The toggle of a small breaker is moved by a fork in a 4 mm steel plate, and a light spring is wanted to take up the play between them. From the toggle's middle, with x to the right and z up, the fork bears at z -5.1 and at z 5, while the toggle there is about 9.7 mm thick and 14 mm wide and stands 3 mm proud of the plate's front. The plate has a 3.5 mm hole at x -55.2, z 5.25, and two clips, 5 mm wide, at x -49 and -27.5 on the same level, with 1.6 mm of depth under each, in which a 1.6 mm wire can shift 0.6 mm up and down. The fork's own edges carry the switching force, up to 500 N, so the spring must survive the toggle being pressed up against the upper edge. It moves with the plate in dry air; 3,000 a year.

A wire along the front of the plate presses the toggle down onto the fork's lower edge. It is 1.6 mm 301 spring wire, which fills the depth under the clips, and three simple bends shape it.

A straight wire's underside lies at z 4.45. A toggle resting on the lower edge has its top at about 4.6, an overlap of only 0.15 mm. The play in the clips lets the wire tip up by as much as 1.4 mm at the toggle's near side, 18 mm from the nearer clip, before it bends (0.6 + 1.2 x 18 / 26.5). So a straight wire takes up no play.

The wire is therefore bent 6° down toward the toggle, just right of the nearer clip. At the toggle's far side, 32 mm from that clip, this lowers it by 3.4 mm, of which tipping takes back 2.05. With the overlap, some 1.5 mm of true bending is left, which presses with about 5 N (1.5 x 3 x 190,000 x 0.32 / (32² x 58.5)).

Under a hard push the toggle rises by some 0.4 mm and then lands on the fork's upper edge. The wire then carries up to 14 N at the toggle's near side and sees some 630 MPa (14 x 18 / 0.40), which hard spring wire bears.

The left end is bent back through the hole in the plate, so the wire cannot slide out of its clips. The right end turns up in front of the plate; it must be lifted by hand as the toggle enters the fork.

CAD program (CadQuery, mm):

```python
"""Bail spring, drawn free. Takes up the play at the toggle; its left end is hooked through the bail, the plate with the fork.
The toggle's middle is at x 65.95, z 0; y runs rearward from the wire's middle line, and the plate's front is at y 0.8."""

import cadquery as cq

WIRE_BEND = 1.5
MID = 98
BAIL_X = 32.05
BAIL_T = 4
BAIL_WIRE = (1.6, 5.25)
BAIL_WIRE_X = 42
BAIL_DIP = (41, 3.67)  # the bend just right of the nearer clip: its x, and how far it lowers the right end, which makes 6 degrees


def wire(d, *points):
    path = cq.Wire.makePolygon([cq.Vector(*p) for p in points]).fillet(WIRE_BEND * d)
    start = cq.Vector(*points[0])
    plane = cq.Plane(origin=start, normal=cq.Vector(*points[1]) - start)
    return cq.Workplane(plane).circle(d / 2).sweep(path)


def bail_spring_path():
    z, left, right = BAIL_WIRE[1], BAIL_WIRE_X - BAIL_X, MID + 10 - BAIL_X
    bend, low = BAIL_DIP[0], z - BAIL_DIP[1]
    return (left, BAIL_T + 4, z), (left, 0, z), (bend, 0, z), (right, 0, low), (right, 0, low + 8)


result = wire(BAIL_WIRE[0], *bail_spring_path())
```
